Two links of a robot arm are screwed together through an open gap between them. Once the screws are tight, this piece closes the gap.
- The gap is 10 mm wide along the axis. At one end stands a shoulder, at the other a flat face.
- It sits on a round seat, Ø113 and 2 to 3 mm wide, next to the shoulder.
- In three of the five places the flat face is a sliding ring that turns against the next link at 180°/s; this piece stays still and must keep light pressure on it.
- While the screws are tightened it waits on the barrel beside the gap, Ø116 at most, and must come back from there by hand. In the three places with a sliding ring, a port of Ø115 stands out of this barrel to one side: its rim begins 4.5 mm past the shoulder, and its face is 64.8 mm from the barrel's axis. At one of them, the elbow, the upper arm is already screwed to that port.
- Coolant, oil and dust, IP54.
- Five in each arm, 25,000 a year.

It has to be stretched over a barrel and spring back, so it is an endless ring moulded in oil-resistant NBR. A split band would leave a leak.

The bore is moulded at Ø111.8. On its Ø113 seat it is stretched by 1.1 %, which holds it without glue. Parked on a plain barrel it is stretched by 3.8 % at most, easy for rubber and for fingers. Where a port stands out of the barrel, it has to wait across the port's open rim, stretched by some 8 %, which rubber also bears.

At the elbow it can't wait clear of the gap once the upper arm is on the port: that leaves 4.5 mm of barrel for 10.3 mm of ring, and a ring narrow enough to wait there wouldn't fill the gap. So I ask the planner of the arm's assembly for another order there: the elbow is screwed to the forearm first, while its port is open, this ring is slid home, and only then is the elbow screwed to the upper arm. The ring then waits across the open port there too, as at the other two joints, and its shape stays the same.

It is 10.3 mm wide for a gap of 10. The extra 0.3 mm presses its ends against the shoulder and the face opposite, so it seals both without a separate spring. The wall is 2.1 mm, enough to span the open part of the gap between its narrow seat and the far face. The section is a plain rectangle, so it can go on either way round.

The part in FreeCAD (millimetres):

```python
"""Large flat ring."""

import FreeCAD as App
import Part
from FreeCAD import Vector

RING_WALL, SLIDE_RING = 1.5, 1
RING_STRETCH, RING_PRELOAD = 0.6, 0.3  # a flat ring is moulded so much smaller in radius than its seat, and so much wider than its room
r, band = 58, 11
ring = band - SLIDE_RING
seat_r = r - RING_WALL

# In a joint it waits across the open port, so it is slid home before the next link is screwed to that port.
height = ring + RING_PRELOAD
outer = Part.makeCylinder(r, height)
inner = Part.makeCylinder(seat_r - RING_STRETCH, height + 2, Vector(0, 0, -1))
result = outer.cut(inner)
Part.show(result)
```
